Wheel bearings on a tracked vehicle run in mud and standing water. The outer end of each hub needs a closure that comes off for adjusting the bearings.

Datum: the outer face of the hub's bearing carrier, outward positive.
- The face is 170 mm across, with a bore of 109.96 mm.
- The carrier's flange is 10 mm thick, with six clearance holes for M10 on a 148 mm circle. Behind it the hub has M10 threads, 25 mm deep. The closure's bolts also hold the carrier to the hub.
- The axle's end, 55 mm across, is at −8 mm. Its lock nut, 75 mm across, ends at −12 mm. Both stand still while the hub turns.
- Stones and stumps strike it from outside.
- It hangs on the sprung wheel, so weight counts.
- 16 per vehicle, 320 a year.

Since its bolts also clamp the bearing carrier, this is a flange first and a lid second. The flange covers the full 170 mm face and is 8 mm thick under the six heads. An M10 × 40 bolt then passes 18 mm and has 22 mm in the thread.

I turn it from 6061 aluminium, which is light on the wheel and doesn't rust. A 5 mm spigot of 109.85 mm centres it in the bore with 0.11 mm of play, and its end stays 3 mm clear of the axle.

The raised middle is 104 mm across, which leaves the bolt heads room for a socket. Inside it is hollowed to 90 mm, to save weight. That leaves side walls of 7 mm and an end wall of 12 mm against stones. The outer edge tapers to 80 mm, so a stump slides off rather than catching. Sealant on the face keeps water out.

The part in CadQuery (millimetres):

```python
"""Hub cap."""

import cadquery as cq

HUB_D = 170
HUB_PCD = 148
WHEEL_BEARING = (60, 110, 23.75, 22, 19)  # ISO 355 30212: bore, outside, T, B, C

spigot_r = (WHEEL_BEARING[1] - 0.15) / 2
hub_r = HUB_D / 2
edge = 1

# Half section of a turned piece, with chamfers on all square outer corners
hub_cap = (
    cq.Workplane("XZ")
    .polyline([
        (45 + edge, -5),
        (spigot_r - edge, -5),
        (spigot_r, -5 + edge),
        (spigot_r, 0),
        (hub_r - edge, 0),
        (hub_r, edge),
        (hub_r, 8 - edge),
        (hub_r - edge, 8),
        (52, 8),
        (52, 20),
        (40, 28),
        (0, 28),
        (0, 16),
        (45, 16),
        (45, -5 + edge),
    ])
    .close()
    .revolve(360, (0, 0, 0), (0, 1, 0))
)

hub_bolts = cq.Workplane("XY").polarArray(HUB_PCD / 2, 0, 360, 6).circle(11 / 2).extrude(8)
hub_cap = hub_cap.cut(hub_bolts)

result = hub_cap
```
